The control panel of an indoor robot is a 1.5 mm stainless plate, held by three M4 screws, 8 mm long, along each side. This part supports one side of it from a 2 mm steel wall. The screws sit in one line, at −55, 4 and 63 mm along the panel from its datum; the wall stands 15 mm outside that line, and the contact block of a push button begins 14 mm inside it. A hand leaning on the panel puts about 100 N on each side. Both sides together take 400 a year, and one shape should serve left and right.

The panel comes off for service, so its screws need real threads, which 1.5 or 2 mm sheet can't give. A strip of 5 mm S235 holds seven turns of M4, and the 8 mm screws reach right through it.

The strip runs from the wall, 15 mm outside the screw line, to 9 mm inside it, which leaves 5 mm to the button's contact block. It is 134 mm long, 8 mm past the end screws, so there is a long edge to weld. With 100 N at 15 mm from that edge, stress is about 3 N/mm²; the thread sets the thickness.

It is laser-cut flat and tapped right through. With no bends and no countersinks it can be turned over, and the same piece fits the other side.

CAD program (OpenSCAD, mm):

```openscad
// Panel ledge.

$fn = 96;

BAY_HALF = 150;
PANEL_SCREW_X = 135;
PANEL_SCREW_V = [-55, 4, 63];
RIM_T = 5;
eps = 0.01;

module block(x0, x1, y0, y1, z0, z1) {
    translate([x0, y0, z0])
        cube([x1 - x0, y1 - y0, z1 - z0]);
}

module holes(points, d, depth) {
    for (p = points)
        translate([p[0], p[1], -eps])
            cylinder(d = d, h = depth + 2 * eps);
}

difference() {
    block(PANEL_SCREW_X - BAY_HALF, 9, PANEL_SCREW_V[0] - 8, PANEL_SCREW_V[2] + 8, 0, RIM_T);
    holes([for (v = PANEL_SCREW_V) [0, v]], 4, RIM_T);
}
```
